On each of three contactor poles this bracket guides a 6 mm drive stud, seats the contact spring round it and carries the pivot of the lever that pulls it, up to 750 times an hour; 15,000 are needed a year. The datum is the stud's axis at the spring's lower end: the spring is 18 mm outside and 14.4 mm inside; a 4 mm pivot pin lies 20 mm behind and 10.3 mm below, between lever cheeks 20.9 mm apart; a warm copper bar stands 40.5 mm behind, with one M6 bolt 12.3 mm below; and pairs of housing keys, 25.4 mm apart, are centred 1.8 mm above and begin 17.8 mm below. A steel clamp, 20 mm wide and 6 mm thick, stands just above the datum, 6 mm in front of the bar, and must be kept there until its bolt is in; the flexible shunt that it clamps to the bar fills those 6 mm and ends 1.2 mm above the datum; the spring presses down with 69 N while the lever pushes the pin up with 162 N and forward with 65 N.

Spring, stud and pivot share one bracket so that their positions depend on one moulding. Glass-filled nylon is stiff enough and runs dry against the stud.

- **Foot.** A single bolt would let the bracket turn, so side wings fit between the housing's keys. The bolt enters a moulded-in brass insert that reaches the bar, so the nylon does not have to hold the clamping force.
- **Spring seat.** The 3.5 mm shelf projects 14 mm from the foot to the stud. Alone it would carry 69 x 14 / 38 mm³ = 25 MPa whenever the pole is open, and would creep. Two ribs above and two gussets below stiffen it.
- **Boss.** 13.8 mm across, it centres the spring and lengthens the stud's 6.2 mm bore to 10.5 mm.
- **Pivot.** Hubs 20.4 mm wide locate the lever. The pin has 5 mm of nylon on each side: 175 N / (2 x 5 x 4) = 4.4 MPa.
- **Clamp.** Small ears beside it and the ribs in front keep it in place until it is bolted.

The part in CadQuery (millimetres):

```python
"""Stem guide. The origin is on the stud's axis, 39.7 mm above the spring's lower end; +y points back to the bar and +z up."""

import cadquery as cq

DRAFT, PLAY = 0.5, 0.2
FRONT = (0, -1, 0)
UP = (0, 0, 1)
DOWN = (0, 0, -1)
RIGHT = (1, 0, 0)
SEAT_Y = -125.5
BAR_W = 25
BAR_T = 6
BAR_Y = SEAT_Y - BAR_T
BOLT_FAR = 52
AXIS_Y = -172
SHUNT_T = 6
SHUNT_END = -38.5
CLAMP = (20, 15, 6)
GUIDE_Z, GUIDE_X, GUIDE_SLOT_X, FOOT_T, FOOT_Z, FOOT_INSERT_D = (-43.2, -39.7), 9.3, 5.2, 9, -60.5, 11
KEY_X, KEY_Z = BAR_W / 2 + PLAY, -35.4
SEAT_RIB_T, SEAT_RIB_Y, GUSSET_Y, GUSSET_H = 2.5, 7, -2, 3
FOOT_POCKET = (GUIDE_X - 3, (BAR_Y - AXIS_Y - 6, BAR_Y - AXIS_Y - 3), (-44, GUIDE_Z[1]), DOWN)
STUD_D = 6
LONG_ARM = 50
SHORT_ARM = 20
CHEEK_X = 10.4
PIVOT_Z = -LONG_ARM
PIVOT_D = 4


def block(x, y, z, way=None):
    """A box over three spans (n stands for -n to n), drafted so that it narrows along way."""
    spans = [sorted(s) if isinstance(s, tuple) else (-s, s) for s in (x, y, z)]
    size = cq.Vector(*[b - a for a, b in spans])
    middle = cq.Vector(*[(a + b) / 2 for a, b in spans])
    plane = cq.Plane(middle, (0, 1, 0), way or UP)
    w, h, depth = (abs(size.dot(d)) for d in (plane.xDir, plane.yDir, plane.zDir))
    return (
        cq.Workplane(plane)
        .workplane(offset=-depth / 2)
        .rect(w, h)
        .extrude(depth, taper=DRAFT if way else 0)
    )


def peg(at, d, length, way, draft=DRAFT):
    """A boss or hole that starts at a point."""
    return cq.Workplane(cq.Plane(at, normal=way)).circle(d / 2).extrude(length, taper=draft)


def hole(at, d, length, way):
    return peg(at, d, length, way, draft=0)


def both(shape):
    """A shape with its mirror image in x."""
    return shape.mirror("YZ", union=True)


back, nose, (low, top) = BAR_Y - AXIS_Y, SHORT_ARM - 6, GUIDE_Z
wing = (back - FOOT_T, back - SHUNT_T)

# ribs and gussets keep the spring's seat square to the stud; the ribs also back the shunt's clamp
ribs = both(block((GUIDE_X - SEAT_RIB_T, GUIDE_X), (SEAT_RIB_Y, wing[1] - CLAMP[2] - 0.1), (top, KEY_Z), UP))
gussets = both(
    cq.Workplane("YZ")
    .workplane(offset=GUIDE_SLOT_X)
    .polyline([(GUSSET_Y, low), (nose + 0.5, low), (nose + 0.5, low - GUSSET_H)])
    .close()
    .extrude(GUIDE_X - PLAY - GUIDE_SLOT_X)
)

guide = (
    block(GUIDE_X, (nose, back - 0.3), (FOOT_Z, top), DOWN)
    .union(block(GUIDE_X, (-GUIDE_X, SHORT_ARM), GUIDE_Z, DOWN))
    .union(ribs)
    .union(gussets)
    .union(block(GUIDE_X - 1, (back - 1, back), (FOOT_Z + 1, top - 1)))
    # wings between the housing's keys
    .union(both(block((GUIDE_X - 1, KEY_X), wing, (FOOT_Z, top), RIGHT)))
    # keep the clamp until its bolt is in
    .union(both(block((CLAMP[0] / 2 + PLAY, KEY_X), wing, (top - 0.5, KEY_Z), UP)))
    .union(both(block((GUIDE_X - 3, GUIDE_X), (wing[1] + PLAY, back - 1), (top, SHUNT_END - PLAY), UP)))
    .union(both(peg((0, SHORT_ARM, PIVOT_Z), 9, CHEEK_X - PLAY, RIGHT, draft=0)))
    .cut(block(GUIDE_SLOT_X, (nose - 1, wing[0] + 0.1), (FOOT_Z, GUIDE_Z[0]), UP))
    .cut(block(*FOOT_POCKET))
    .union(peg((0, 0, top), 13.8, 7, UP))
    .cut(hole((0, 0, GUIDE_Z[0]), STUD_D + PLAY, 11, UP))
    .cut(hole((0, back, -BOLT_FAR), FOOT_INSERT_D, FOOT_T, FRONT))
    .cut(both(hole((0, SHORT_ARM, PIVOT_Z), PIVOT_D - 0.1, CHEEK_X, RIGHT)))
)

result = guide
```
